When a breaker deep inside a rack power unit trips, this link carries its 4 mm outward stroke to a button on the panel, and carries the finger's push back, up to 100 N. On the button's axis, measured back from the panel's face with the breaker latched, the button's sleeve ends at 7 mm and has a 3 mm bore, open to the rear and closed 3.7 mm ahead of the face; a spring, 7 mm outside and 6.2 inside, presses on the link at 10 mm, from the rear of the 1.2 mm panel, and goes solid after 5.6 mm. The breaker's 5 mm plunger lies 4 mm above that axis, ends at 63 mm and may stand a degree out of line; its fixed neck begins at 71 mm. The link must insulate, and 24,000 are needed a year.

An insulating link that shifts a push sideways by 4 mm is a job for a moulding, here PA6 V0. The stem is an I-section, 5 x 5 mm with 1.4 mm walls, which cools evenly. At 100 N the offset makes about 400 N·mm, and on 19.6 mm³ that is 20 MPa, or 26 with the direct push. Moist, it may bow there; a test decides.

The rear end is a socket, 5.3 mm at its floor and flared by 3° a side, so a plunger that stands a degree off does not bind. It is 7 mm deep. If someone pulls the button, the spring goes solid after about 5.6 mm, so the plunger stays in.

At the front a collar seats the spring, and a cross takes the push from the end of the button's sleeve. A square peg, 3.3 mm over its corners, goes into the 3 mm bore; the corners bite and hold. A slide cores the socket.

The part in FreeCAD (millimetres):

```python
"""Reset rod. An I-beam, cranked from the cap's line up to the breaker's plunger; it lies along x"""

import math

import FreeCAD as App
import Part
from FreeCAD import Vector

SLEEVE_L = 7
PEG_D, PEG_L, COLLAR_D, COLLAR_Y, CRUSH = 3, 8, 8, 10, 0.3  # CRUSH: interference at the peg's edges
STEM, RIB, CRANK, CRANK_L = 5, 1.4, 4, 8
CUP_D, CUP_Y, CUP_L, CUP_FLOOR = 8, 61, 9, 2
CUP_BORE, CUP_FLARE = 5.3, 3  # the rod swivels on the plunger, and finds its own line to the panel's hole

X = Vector(1, 0, 0)
end = CUP_Y + CUP_FLOOR

outline = [
    (COLLAR_Y, STEM / 2),
    (COLLAR_Y, -STEM / 2),
    (end, -STEM / 2),
    (end, CRANK),
    (CUP_Y, CRANK + STEM / 2),
    (CUP_Y - CRANK_L, STEM / 2),
]
web = Part.Face(
    Part.makePolygon([Vector(x, y, -RIB / 2) for x, y in outline + outline[:1]])
).extrude(Vector(0, 0, RIB))
flanges = [
    Part.makeBox(end - COLLAR_Y, RIB, STEM, Vector(COLLAR_Y, side * (STEM - RIB) / 2 - RIB / 2, -STEM / 2))
    for side in (-1, 1)
]

# collar, the seat of the spring
collar = Part.makeCylinder(COLLAR_D / 2, RIB, Vector(COLLAR_Y, 0, 0), X)

# cross, on which the cap's sleeve bears
cross = [
    Part.makeBox(COLLAR_Y - SLEEVE_L, width, height, Vector(SLEEVE_L, -width / 2, -height / 2))
    for width, height in ((STEM, RIB), (RIB, STEM))
]

# square peg, whose edges bite into the cap's round bore like a knurl
tip = SLEEVE_L - PEG_L
r = (PEG_D + CRUSH) / 2
corners = [Vector(tip, y, z) for y, z in ((r, 0), (0, r), (-r, 0), (0, -r), (r, 0))]
peg = Part.Face(Part.makePolygon(corners)).extrude(X * (COLLAR_Y - tip))
peg = peg.makeChamfer(0.4, [e for e in peg.Edges if e.BoundBox.XMax < tip + 0.1])

cup = Part.makeCylinder(CUP_D / 2, CUP_L, Vector(CUP_Y, CRANK, 0), X)

# flared socket, deeper than the cap can be pulled out
flare = CUP_L * math.tan(math.radians(CUP_FLARE))
socket = Part.makeCone(CUP_BORE / 2, CUP_BORE / 2 + flare, CUP_L, Vector(end, CRANK, 0), X)

result = web.multiFuse(flanges + [collar] + cross + [peg, cup]).cut(socket).removeSplitter()
Part.show(result)
```
